One rod links the pipette's thumb button to its piston over an 18 mm stroke, and also turns the volume screw. Positions are from its lower end, in mm.

- Lower end: pushes into the piston cap's dimple, 2.4 across at its floor, 0.8 deep.
- 9 to 31: 3 mm lip seal, 3.2 guide bore.
- Damper piston: 3.2 bore, 5 thick, fitted from below, upper face at 39.2.
- Volume screw: 3.6 hexagon hole, 6 long, then a 4.5 bore.
- Upper stop: a bush with a 3.1 bore, met at 80.2.
- Button: seats at 112.4 on a D-hole 5.5 deep, 3.06 across, flat 1.08 from the axis. Above are its 2 mm floor, a 0.3 washer and a 2.2 M2 nut.

Thumb push: 30 N. The trigger pushes the button with 12 N sideways and 13 N up, 5 off the axis and up to 22.5 above the bush. 20,000 a year.

The rod must slide, turn the screw and stop exactly, so it is one piece, turned from 3.5 mm hexagon bar of 303 stainless; the 3 mm journals are then ground in line.

The hexagon is left for 41 mm. Its flats turn the screw, its upper end meets the stop bush and its lower end backs the damper piston. Under a 30 N push that lower face carries 30 / (10.6 − 8.0 mm²) = 12 MPa.

The damper piston's seat is 3.224 mm across and 3.4 mm long. The piston's 3.2 mm bore slides freely over the 3 mm journal and presses tight only at the end.

At the lowest setting the trigger bends the rod at the bush: (12 × 22.5 + 13 × 5) / (π × 3³ / 32) = 126 MPa. Annealed 303 yields above 200 MPa.

The button turns it by a flat 1.05 mm from the axis, below a 5.3 mm M2 stud.

CAD program (CadQuery, mm):

```python
"""Plunger rod, upright along Z. Its lower end is at Z = 0.8, so heights here are 0.8 more than the brief's positions."""

import cadquery as cq

PITCH = 0.75
TURNS = 20
STROKE = PITCH * TURNS
ROD_D = 3
HEX_AF, SEAT_D, SEAT_PRESS = 3.5, 3.2, 0.024
ROD_END, ROD_TOP, FLAT_L, FLAT_X = 0.8, 113.2, 5.5, 1.05
STUD_D = 2
STUD_L = 5.3
NUT_Z = 41
SCREW_L = 45
BUSH_H = 5
SCREW_TOP = NUT_Z + SCREW_L
HEX_TOP = SCREW_TOP - BUSH_H
HOME = 20
DAMPER_H = 5
DAMPER_Z = HOME + STROKE


r, seat, shoulder, stud, end = ROD_D / 2, (SEAT_D + SEAT_PRESS) / 2, DAMPER_Z + DAMPER_H, STUD_D / 2, ROD_TOP + STUD_L
rod = (
    cq.Workplane("XZ")
    .polyline([(0, ROD_END), (r - 0.4, ROD_END), (r, ROD_END + 0.8), (r, shoulder - 3.9), (seat, shoulder - 3.4), (seat, shoulder), (r, shoulder),
               (r, ROD_TOP), (stud, ROD_TOP), (stud, end - 0.3), (stud - 0.3, end), (0, end)])  # stud for the button's nut
    .close()
    .revolve(360, (0, 0), (0, 1))
)
hexagon = (
    cq.Workplane("XY", origin=(0, 0, shoulder))
    .polygon(6, HEX_AF, circumscribed=True)
    .extrude(HEX_TOP - shoulder)
    .rotate((0, 0, 0), (0, 0, 1), 30)
)
flat = cq.Workplane("XY", origin=(FLAT_X + 1, 0, ROD_TOP)).box(2, 4, 2 * FLAT_L)

result = rod.union(hexagon).cut(flat)
```
